- The job: fixed internal gear for both stages of a planetary gearbox, and the structure between its two end housings.
- Datum: output-end face, z = 0. The housings' faces stand 38 mm apart.
- Output housing: spigot 44.96 mm across, 2.5 long; eight M4 screws on a 51.5 mm circle, the first 22.5° from the x axis, reaching 7.5 mm in.
- Input housing: spigot 44.96 mm across, 2 long; four M4 screws on the same circle, in line with every second one of the eight from the first on, reaching 7 mm in.
- Gears: module 0.6, 20°. Three 24-tooth planets orbit at radius 14.4, z = 7.6 to 21.6. Three 27-tooth planets orbit at radius 13.5, z = 29.1 to 35.1.
- Outside, M5 screw heads of radius 4.25 must slide past, centred 33.33 mm from the axis.
- Peak loads: 694 N at each 24-tooth planet, 57 Nm from all the planets, 60 Nm through the output-end joint.
- Greased inside; dust and splashes outside. Anaerobic flange sealant closes the joints at both end faces.
- Yearly need: 3,000.

Both planet sets call for the same ring: 2 × 14.4/0.6 + 24 = 72 teeth, and 2 × 13.5/0.6 + 27 = 72. One broached bore therefore serves both.

The screw heads leave a radius of 29.08 mm, so the barrel is 58 mm across. Little wall remains outside the teeth, and it must hold threads, so the whole barrel is 42CrMo4. It is turned from tube, broached, drilled and tapped, then nitrided, which hardens the flanks with little distortion. Nickel plate protects the outside.

The end recesses are 45 mm across and the tooth roots 44.7, so the broach passes right through. The recess floors lie 0.5 mm beyond the spigots, so the outer faces seat first. The teeth are 32.5 mm long with 0.6 mm lead-ins. Their tips are cut short, at 42.3 mm, to clear the planets' roots. The M4 threads run in the middle of the 6.5 mm wall and are 10 mm deep.

The part in build123d (millimetres):

```python
"""Ring gear."""

import math
from build123d import *

BARREL_D = 58  # the heads of M5 mounting screws pass beside it
RECESS_D = 45  # centres both housings in the ring gear
EDGE, LEAD = 0.3, 0.5  # broken edges, lead-in chamfers
SCREW_D = 4
SCREW_CORE = 3.3
SCREW_SINK = 4.6
SCREW_R, SCREW_ANGLE = (RECESS_D + BARREL_D) / 4, 22.5  # in the middle of the ring's wall
THREAD_DEPTH, CORE_DEPTH = 10, 13
ADAPTER_SCREWS = 4
FLANGE_SCREWS = 8  # their friction carries the output torque
RING_L = 38
SPIGOT_H, HOUSING_SPIGOT_H = 2.5, 2  # of the flange and of the input housing
TEETH_FROM, TEETH_TO = SPIGOT_H + 0.5, RING_L - HOUSING_SPIGOT_H - 0.5  # the floors of the recesses
TOOTH_LEAD = 0.6  # chamfer on the ends of inner teeth
MODULE, PRESSURE_ANGLE = 0.6, 20
THINNING = 0.025  # off each tooth; that of both gears is the backlash of a mesh
RING_TEETH = 72
RING_TIP_D = MODULE * (RING_TEETH - 1.5)  # short tips clear the planets' roots
RING_BORE = RING_TIP_D - 0.2  # before broaching
DOWN = (Align.CENTER, Align.CENTER, Align.MAX)


def tan(degrees):
    return math.tan(math.radians(degrees))


def half_section(*corners):
    """The sketch of a turned piece, from corners (diameter, z) or (diameter, z, chamfer)."""
    with BuildSketch(Plane.XZ) as section:
        Polygon(*[(d / 2, z) for d, z, *_ in corners], align=None)
        for d, z, size in (corner for corner in corners if len(corner) == 3):
            chamfer(section.vertices().sort_by_distance((d / 2, z))[0], size)
    return section.sketch


def drilled(d, depth):
    """A blind hole with its drill point, from z = 0 downward."""
    with BuildPart() as hole:
        revolve(half_section((0, 0), (d, 0), (d, -depth), (0, -depth - d / 2 * tan(20))), Axis.Z)
    return hole.part


def tapped():
    """A blind, countersunk M4 hole, from z = 0 downward."""
    with BuildPart() as hole:
        add(drilled(SCREW_CORE, CORE_DEPTH))
        Cylinder(SCREW_D / 2, THREAD_DEPTH, align=DOWN)
        Cone(0, SCREW_SINK / 2, SCREW_SINK / 2, align=DOWN)
    return hole.part


def screw_places(count):
    return PolarLocations(SCREW_R, count, SCREW_ANGLE)


def involute_teeth(teeth, thinning, root, low, high, tip):
    """A toothed outline with a tooth on +x. The flanks run from low to high, the arcs between them pass root and tip (modules from the pitch circle)."""
    pitch_r, angle = MODULE * teeth / 2, math.radians(PRESSURE_ANGLE)

    def point(height, turn):
        return Vector(pitch_r + height * MODULE, 0).rotate(Axis.Z, turn)

    def half_tooth(height):
        roll = math.acos(min(1, pitch_r * math.cos(angle) / (pitch_r + height * MODULE)))
        return math.degrees((math.pi * MODULE / 2 - thinning) / (2 * pitch_r) + math.tan(angle) - angle - math.tan(roll) + roll)

    heights, step = [low + (high - low) * k / 6 for k in range(7)], 360 / teeth
    with BuildSketch() as outline:
        with BuildLine():
            for turn in (k * step for k in range(teeth)):
                rising = Spline([point(h, turn - half_tooth(h)) for h in heights])
                falling = Spline([point(h, turn + half_tooth(h)) for h in reversed(heights)])
                ThreePointArc(rising @ 1, point(tip, turn), falling @ 0)
                ThreePointArc(falling @ 1, point(root, turn + step / 2), point(low, turn + step - half_tooth(low)))
        make_face()
    return outline.sketch


def ring_outline():
    """The toothed hole of the ring, turned so that one of the ring's teeth lies on +x."""
    tip = (RING_TIP_D / MODULE - RING_TEETH) / 2
    return involute_teeth(RING_TEETH, -THINNING, tip, tip, 1.05, 1.25).rotate(Axis.Z, 180 / RING_TEETH)


with BuildPart() as ring:
    revolve(half_section(
        (RING_BORE, TEETH_FROM, TOOTH_LEAD), (RECESS_D, TEETH_FROM), (RECESS_D, 0, LEAD), (BARREL_D, 0, EDGE), (BARREL_D, RING_L, EDGE),
        (RECESS_D, RING_L, LEAD), (RECESS_D, TEETH_TO), (RING_BORE, TEETH_TO, TOOTH_LEAD)), Axis.Z)
    extrude(ring_outline(), RING_L, mode=Mode.SUBTRACT)
    for count, end in ((FLANGE_SCREWS, Rot(180, 0, 0)), (ADAPTER_SCREWS, Pos(0, 0, RING_L))):
        with screw_places(count), Locations(end):
            add(tapped(), mode=Mode.SUBTRACT)

result = ring.part
```
